The top of our reception robot's head is one outer shell with a raised camera housing on it. Datums: the level seam where the lower shell begins, and the neck's vertical axis.

At the seam it matches a head 256 mm wide that reaches 132 mm behind the axis. Ears 100 mm across are centred on the seam, 11 mm behind the axis. A face visor, 220 mm wide and 79 mm high above the seam, fills the front; its rear edge, 93 mm ahead of the axis, needs a rest.

A camera bar looks forward through a separate window panel, 136 × 56 mm with 10 mm corners, its upper and lower edges both arched up by 6 mm, and seated 2 mm deep, centred 132 mm above the seam and 62 mm ahead of the axis. Four microphones go under the roof 44 mm ahead of the axis, 10 and 30 mm to each side, and need sound. Inside, a shelf 77 mm above the seam offers two M3 threads, 58 mm behind the axis and 20 mm to each side. It must lift off for service. 150 a year, painted.

Head and camera housing are one ABS moulding with a 3 mm wall, because a joint between them would show. The housing rises to 176 mm above the seam and runs into the head with a 7 mm radius; the inside radius is 10 mm, which keeps the wall even.

The tool opens upward, with 3 degrees of draft on the head's sides and on the housing's front. The housing's sides are steeper: near mid-height they keep just under 2 degrees, which still releases a smooth ABS wall. The ear and visor openings run out into the seam. Only the window faces forward, so it alone needs a slide. Its rebate is 2 mm deep with 0.4 mm of play, and a ledge behind it, 3 mm wide and 1 mm thick, carries the panel.

Two deep wells at the rear end in 3 mm floors that sit on the shelf. An M3 screw in each holds the shell, so it lifts off from above.

Four 2.5 mm sound holes run upright, in the tool's direction. A 2.2 mm rib at the brow reaches 5 mm in behind the visor's edge to support it.

The model, in FreeCAD:

```python
"""Upper head. It faces -y; its seam lies at z = 0 and the neck's axis at y = 55.

Heights over 1000 are measured from the floor, where the seam is at HEAD_Z. The pod is the camera housing.
"""

import math
import FreeCAD as App
import Part
from FreeCAD import Vector

WALL = 3  # plastic shells
SHEET = 3
CLEAR = {3: 3.4, 4: 4.5, 5: 5.5, 6: 6.6}  # clearance holes
SIDES = (1, -1)  # left, right
UP = Vector(0, 0, 1)
FRONT = Vector(0, -1, 0)
LEFT = Vector(1, 0, 0)


def pairs(*points):
    """Each point and its twin on the other side."""
    return [(side * x, y) for side in SIDES for x, y in points]


def pos(x, y, z):
    return App.Placement(Vector(x, y, z), App.Rotation())


POST_LENGTH = 126
NECK_Y = 55
HEAD_Z = 1277
HEAD_FULLNESS = 2.75
HEAD_DRAFT = 3
HEAD_ROWS = [(-66, 14, 10), (-64.5, 45, 32), (-60, 74, 53), (-52, 96, 69), (-41, 110, 79), (-22, 119, 90), (5, 125, 99), (35, 128, 103), (65, 128, 103), (102, 126, 100), (138, 113, 88), (166, 87, 66), (181, 51, 39), (186, 22, 17), (187.5, 4, 3)]
POD_BASE, POD_FULLNESS, POD_EDGE_R, POD_BLEND_R = 1335, (4, 9), 5, 7
POD_PLANE = App.Placement(Vector(0, 0, POD_BASE), App.Rotation(LEFT, 90 - HEAD_DRAFT))
POD_ROWS = [(-11, 79, 1451), (-3, 81, 1453), (14, 81, 1452), (32, 80, 1446), (52, 79, 1433), (82, 77, 1408), (112, 73, 1383), (127, 67, 1368), (138, 58, 1350)]
WINDOW_Z, WINDOW_W, WINDOW_H, WINDOW_ARCH, WINDOW_R, WINDOW_T, WINDOW_LEDGE = 1409, 136, 56, 6, 10, 2, 3
WINDOW_PLAY = 0.4
VISOR = (110, 79)
VISOR_BACK = -38
VISOR_GAP = 0.6
VISOR_LEDGE, VISOR_LEDGE_DRAFT = (150, 2.2, 5), 1  # long, thick, deep
EAR_Y = 66
EAR_D = 100
EAR_OUT = 129
FRAME_Z = 1222
SHELF_Z = FRAME_Z + SHEET + POST_LENGTH
SHELF_BOLTS = pairs((20, 58))
MIC_Y = 11
MIC_PORT_D = 2.5
MIC_PORTS = pairs((10, 0), (30, 0))


def even(rows, count):
    """Rows at even steps, on curves that pass through the given ones and never overshoot them."""
    steps = [math.hypot(b[0] - a[0], max(abs(v - u) for u, v in zip(a[1:4], b[1:4]))) for a, b in zip(rows, rows[1:])]
    rates = [[(v - u) / h for u, v in zip(a, b)] for a, b, h in zip(rows, rows[1:], steps)]
    slopes = [rates[0], *([2 * p * q / (p + q) if p * q > 0 else 0 for p, q in zip(a, b)] for a, b in zip(rates, rates[1:])), rates[-1]]
    out = []
    for i in range(count):
        s, k = i * sum(steps) / (count - 1), 0
        while k < len(steps) - 1 and s > steps[k]:
            s, k = s - steps[k], k + 1
        t, h = s / steps[k], steps[k]
        out.append([(1 + 2 * t) * (1 - t) ** 2 * a + t * (1 - t) ** 2 * h * p + t * t * (3 - 2 * t) * b + t * t * (t - 1) * h * q for a, b, p, q in zip(rows[k], rows[k + 1], slopes[k], slopes[k + 1])])
    return out


def laid(rows, count, wall):
    """Even rows (place, from, to, height, ...) of the surface that lies one wall inside the given one."""
    fine, out = even(rows, 4 * count + 1), []
    for k in range(0, len(fine), 4):
        a, row, b = fine[max(k - 1, 0)], fine[k], fine[min(k + 1, len(fine) - 1)]
        flares = [way * (b[i] - a[i]) / (b[0] - a[0]) for i, way in ((1, -1), (2, 1), (3, 1))]
        shift = wall * math.sin(math.atan(sum(flares) / 3))
        out.append([row[0] + shift, *(v - way * (wall * math.hypot(1, f) - f * shift) for v, f, way in zip(row[1:4], flares, (-1, 1, 1))), *row[4:]])
    return out


def spline(points, ways):
    """A cubic through the points, one unit of parameter apart, with the given derivatives at its ends."""
    last = len(points) - 1
    poles = [points[0], points[0] + ways[0] * (1 / 3), *points[1:-1], points[-1] - ways[1] * (1 / 3), points[-1]]
    for _ in range(40):
        for k in range(1, last):
            before, after = 3 if k == 1 else 2, 3 if k == last - 1 else 2
            poles[k + 1] = (points[k] * 12 - poles[k] * before - poles[k + 2] * after) * (1 / (12 - before - after))
    curve = Part.BSplineCurve()
    curve.buildFromPolesMultsKnots(poles, [4] + [1] * (last - 1) + [4], [float(k) for k in range(last + 1)], False, 3)
    return curve.toShape()


def arch(start, end, height, crown, across=2, upward=2, draft=0, whole=False):
    """A section from start to end on the x axis, highest at crown. An exponent of 2 is an ellipse, more is fuller."""
    lean, fine = math.tan(math.radians(draft)), []
    for k in range(401):
        c, s = math.cos(k * math.pi / 400), math.sin(k * math.pi / 400) if 0 < k < 400 else 0
        half, rise = (end - crown if c > 0 else crown - start), s ** (2 / upward)
        fine.append(Vector(crown + (half - lean * height * rise * (1 - rise / 2)) * math.copysign(abs(c) ** (2 / across), c), height * rise, 0))
    run = [0]
    for a, b in zip(fine, fine[1:]):
        run.append(run[-1] + (b - a).Length)
    points, i = [fine[0]], 0
    for k in range(1, 16):
        s = run[-1] * k / 16
        while run[i + 1] <= s:
            i += 1
        points.append(fine[i] + (fine[i + 1] - fine[i]) * ((s - run[i]) / (run[i + 1] - run[i])))
    points.append(fine[-1])
    ways = [Vector(-lean, way, 0).normalize() * (run[-1] / 16) for way in SIDES]
    upper = spline(points, ways)
    lower = upper.rotated(Vector(), UP, 180) if whole else Part.LineSegment(points[-1], points[0]).toShape()
    return Part.Wire([upper, lower])


def upright(y):
    """The place of a section that stands across the head at y."""
    return App.Placement(Vector(0, y, 0), App.Rotation(LEFT, 90))


def lofted(sections):
    return Part.makeLoft(sections, True, False, False, 8)


def head_body(wall=0):
    """The head above its seam, which lies at z = 0."""
    rows = laid([(y, -x, x, high) for y, x, high in HEAD_ROWS], 30, wall)
    return lofted([arch(a, b, high, 0, HEAD_FULLNESS, HEAD_FULLNESS, HEAD_DRAFT).transformed(upright(y).toMatrix()) for y, a, b, high in rows])


def pod_body(wall=0):
    rows = laid([(y, -x, x, top - POD_BASE + wall) for y, x, top in POD_ROWS], 18, wall)
    rows[0][0] = POD_ROWS[0][0] + wall
    base = pos(0, 0, -HEAD_Z - wall) * POD_PLANE
    pod = lofted([arch(a, b, high, 0, *POD_FULLNESS, HEAD_DRAFT).transformed((base * pos(0, 0, -y)).toMatrix()) for y, a, b, high in rows])
    front = min(pod.Faces, key=lambda f: f.CenterOfMass.y)
    return pod.makeFillet(POD_EDGE_R - wall, [max(front.Edges, key=lambda e: e.Length)])


def crown_body(wall=0):
    """The head above its seam, with the pod blended in."""
    crown = head_body(wall).fuse(pod_body(wall)).removeSplitter()
    # the pod meets the head well above the seam and well below the pod's roof
    blend = [e for e in crown.Edges if e.BoundBox.ZMin > 50 and e.BoundBox.ZMax < 130]
    return crown.makeFillet(POD_BLEND_R + wall, blend)


def visor_room(gap=0):
    outline = arch(-VISOR[0] - gap, VISOR[0] + gap, VISOR[1] + gap, 0, HEAD_FULLNESS, HEAD_FULLNESS, HEAD_DRAFT, True)
    return Part.Face(outline.transformed(upright(-20).toMatrix())).extrude(FRONT * 60)


def visor_ledge():
    """The rib at the brow, on which the visor's rim lies."""
    x, thick, high = VISOR_LEDGE[0] / 2, VISOR_LEDGE[1], VISOR[1] / 2
    inset = high * math.tan(math.radians(VISOR_LEDGE_DRAFT))
    rib = Part.makeWedge(-x, 0, 0, inset, inset - x, x, high, thick, thick - inset, x - inset)
    rib = rib.rotated(Vector(), LEFT, -90).translated(Vector(0, VISOR_BACK, VISOR[1] + WALL))
    return rib.cut(visor_room(-VISOR_LEDGE[2]))


def head_openings(ledge):
    """The room for the visor and both ears."""
    ears = [Part.makeCylinder((EAR_D + 0.4) / 2, 44, Vector(side * EAR_OUT + 22, EAR_Y, 0), Vector(-1, 0, 0)) for side in SIDES]
    return [visor_room(VISOR_GAP).cut(ledge), *ears]


def window_outline(inset=0):
    x, z, r = WINDOW_W / 2 - inset, WINDOW_H / 2 - inset, WINDOW_R - inset
    arch_r = (x ** 2 + WINDOW_ARCH ** 2) / (2 * WINDOW_ARCH)
    edges, ends = [], []
    for way in (-1, 1):  # sill, top
        middle = Vector(0, way * z + WINDOW_ARCH - arch_r, 0)
        reach = arch_r - way * r
        centre = Vector(x - r, middle.y + math.sqrt(reach ** 2 - (x - r) ** 2), 0)
        on_side = centre + Vector(r, 0, 0)
        on_arch = middle + (centre - middle) * (arch_r / reach)
        between = centre + (on_side + on_arch - centre * 2).normalize() * r
        for side in SIDES:
            edges.append(Part.Arc(*[Vector(side * p.x, p.y, 0) for p in (on_side, between, on_arch)]).toShape())
        edges.append(Part.Arc(Vector(-on_arch.x, on_arch.y, 0), Vector(0, way * z + WINDOW_ARCH, 0), on_arch).toShape())
        ends.append(on_side)
    for side in SIDES:
        edges.append(Part.LineSegment(*[Vector(side * p.x, p.y, 0) for p in ends]).toShape())
    return Part.Face(Part.Wire(Part.sortEdges(edges)[0]))


WINDOW_AT = POD_PLANE * pos(0, WINDOW_Z - POD_BASE, -POD_ROWS[0][0])


def window_room(beyond=1):
    """The pod's window and its rebate, drawn out to the front."""
    face = pos(0, 0, -HEAD_Z) * WINDOW_AT
    rebate = window_outline(-WINDOW_PLAY).transformed((face * pos(0, 0, -WINDOW_T)).toMatrix())
    window = window_outline(WINDOW_LEDGE).transformed((face * pos(0, 0, -WALL - 1)).toMatrix())
    return rebate.extrude(FRONT * (WINDOW_T + beyond)).fuse(window.extrude(FRONT * WALL)).removeSplitter()


SHELF_TOP = SHELF_Z + SHEET
CROWN_SEAT = SHELF_TOP + WALL - HEAD_Z


def crown_pockets():
    """The wells of the two screws that hold the upper shell."""
    pockets = []
    for x, y in SHELF_BOLTS:
        pockets.append(Part.makeCone(3.6, 4.6, 60, Vector(x, NECK_Y + y, CROWN_SEAT)))
        pockets.append(Part.makeCylinder(CLEAR[3] / 2, WALL, Vector(x, NECK_Y + y, CROWN_SEAT - WALL)))
    return pockets


def mic_ports():
    """The microphones' ports, through the pod's roof."""
    roof = POD_ROWS[2][2] - HEAD_Z
    return [Part.makeCylinder(MIC_PORT_D / 2, 20, Vector(x, MIC_Y + y, roof - 10)) for x, y in MIC_PORTS]


def upper_room(ledge):
    bosses = [Part.makeCone(5.5, 6.6, 60, Vector(x, NECK_Y + y, CROWN_SEAT - WALL)) for x, y in SHELF_BOLTS]
    return crown_body(WALL).cut([ledge, *bosses])


def upper_body():
    return crown_body().cut(crown_pockets())


ledge = visor_ledge()
shell = upper_body().cut(upper_room(ledge))
shell = shell.cut([*head_openings(ledge), window_room(), *mic_ports()])

result = shell.removeSplitter()
Part.show(result)
```
